- Link between the upper and lower latch on an aircraft's hatch; it is also the pilot's emergency release.
- Ball joints at both ends, centres 971 mm apart. Each joint takes up 16 mm from ball centre to rod end, then enters the rod with an M5 thread 10 mm long.
- The pilot grips it between 280 and 380 mm from the upper end, through a 24 mm foam sleeve.
- Force, push or pull: about 70 N normally, up to 130 N if the latches run dry.
- It swings with the latch cranks through a quarter turn.
- Cabin air, -10 to 45 °C, some damp.
- Six a year.

A thin rod this long fails by buckling, so the push sets its diameter. An 8 mm aluminium rod, pinned at centres 971 mm apart, buckles at π² × 69,000 × 201 / 971² = 145 N. That is twice the normal 70 N, but only a little over the 130 N of dry latches, so the latches must be kept greased. A 6 mm rod would buckle at 46 N.

The rod is 6061-T6 bar, sawn to 939 mm: the ball distance less 16 mm at each end. Both ends are tapped M5, 13 mm deep: 10 mm for the shanks and 3 mm for the tap's lead. At 971 mm the joints sit against the rod's ends, so they can only make the link longer, by 0.8 mm for each turn that one is unscrewed; to make it shorter, the rod must be cut. At 8 mm the bar still has 1.5 mm of wall round the thread.

The foam sleeve is glued on, so the rod needs no shoulder.

The part in CadQuery (millimetres):

```python
"""Long rod."""

import math
import cadquery as cq

SECTION = [(34, -1122, 0), (316, -33, 3950), (261, 789, 650), (171, 1042, 370), (-26, 1212, 100),  # corners: x, z, radius
           (-150, 1004, 410), (-214, 564, 2050), (-111, -648, 3000), (-32, -1122, 0)]
BOND = 0.15
SEAL_SQUEEZED = 3.4
HATCH_RIB = 20
LATCH_Z = (-413, 560)
LATCH_Y = 322
CAM_T = 6
CRANK_T, CRANK_ARMS, CRANK_THREAD = 4, ((40, 45), (60, 135)), 5  # radius and angle of the arms for the long rod and the cross rod
LINK_RISE = 9
LINK_REACH = 16
LINK_THREAD = 10
ROD_D = 8


def way(angle):
    return cq.Vector(math.cos(angle), math.sin(angle))


def section_courses():
    """The straights and arcs of the section: station, length, first point, heading and radius (0 on a straight) of each."""
    corners = [cq.Vector(x, z) for x, z, _ in SECTION]
    headings = [math.atan2((b - a).y, (b - a).x) for a, b in zip(corners, corners[1:])]
    turns = [(b - a) % math.tau for a, b in zip(headings, headings[1:])] + [0]
    courses, station, point = [], 0, corners[0]
    for corner, heading, turn, (_, _, radius) in zip(corners[1:], headings, turns, SECTION[1:]):
        reach = radius * math.tan(turn / 2)
        straight = (corner - point).Length - reach
        courses.append((station, straight, point, heading, 0))
        if radius:
            courses.append((station + straight, radius * turn, corner - way(heading) * reach, heading, radius))
        station, point = station + straight + radius * turn, corner + way(heading + turn) * reach
    return courses, station


COURSES, GIRTH = section_courses()


def section_point(station, out=0):
    """The point (x, z) at a station, set out from the hoops' outer face, and the heading there."""
    start, _, point, heading, radius = [c for c in COURSES if c[0] <= max(station, 0)][-1]
    if radius:
        centre = point + way(heading + math.pi / 2) * radius
        heading += (station - start) / radius
        point = centre + way(heading - math.pi / 2) * radius
    else:
        point = point + way(heading) * (station - start)
    return point + way(heading - math.pi / 2) * out, heading


CROWN = next(start + radius * (math.pi - heading % math.tau) for start, length, _, heading, radius in COURSES
             if radius and heading % math.tau + length / radius > math.pi)


def station(z, belly=True, out=0):
    """The station at height z on the belly or the back."""
    low, high = (0 if belly else GIRTH), CROWN
    for _ in range(40):
        middle = (low + high) / 2
        low, high = (middle, high) if section_point(middle, out)[0].y < z else (low, middle)
    return low


def on_section(at, y=0, out=0):
    """A place on the section: x runs along it, z points out of the craft."""
    point, heading = section_point(at, out)
    return cq.Location(cq.Plane((point.x, y, point.y), (math.cos(heading), 0, math.sin(heading)), (math.sin(heading), 0, -math.cos(heading))))


LATCH_RAILS = [station(z, False) for z in LATCH_Z]
LATCH_LIST = [(LATCH_RAILS[0], 1), (LATCH_RAILS[1], 1), (LATCH_RAILS[1], -1)]  # station, side


def spot(place, *point):
    return cq.Vector(*(place * cq.Location(cq.Vector(*point))).toTuple()[0])


RIB_OUT = SEAL_SQUEEZED - BOND
CAM_Z = RIB_OUT - HATCH_RIB - 8
CRANK_Z = CAM_Z - CAM_T - CRANK_T
CRANK_PINS = [way(math.radians(angle)) * radius for radius, angle in CRANK_ARMS]
CRANK_PLACES = [on_section(s, side * LATCH_Y, CRANK_Z) for s, side in LATCH_LIST]
STUD_PLACES = [CRANK_PLACES[latch] * cq.Location(CRANK_PINS[arm], cq.Vector(1, 0, 0), 180)
               for arm, latch in ((0, 1), (0, 0), (1, 1), (1, 2))]  # two for each rod
BALLS = [spot(place, 0, 0, LINK_RISE) for place in STUD_PLACES]
ROD_L = [(BALLS[k + 1] - BALLS[k]).Length - 2 * LINK_REACH for k in (0, 2)]
length = ROD_L[0]

rod = (
    cq.Workplane("XY")
    .circle(ROD_D / 2)
    .extrude(length)
    .faces("<Z").workplane()
    .hole(CRANK_THREAD, LINK_THREAD + 3)  # M5
    .faces(">Z").workplane()
    .hole(CRANK_THREAD, LINK_THREAD + 3)
)

result = rod
```
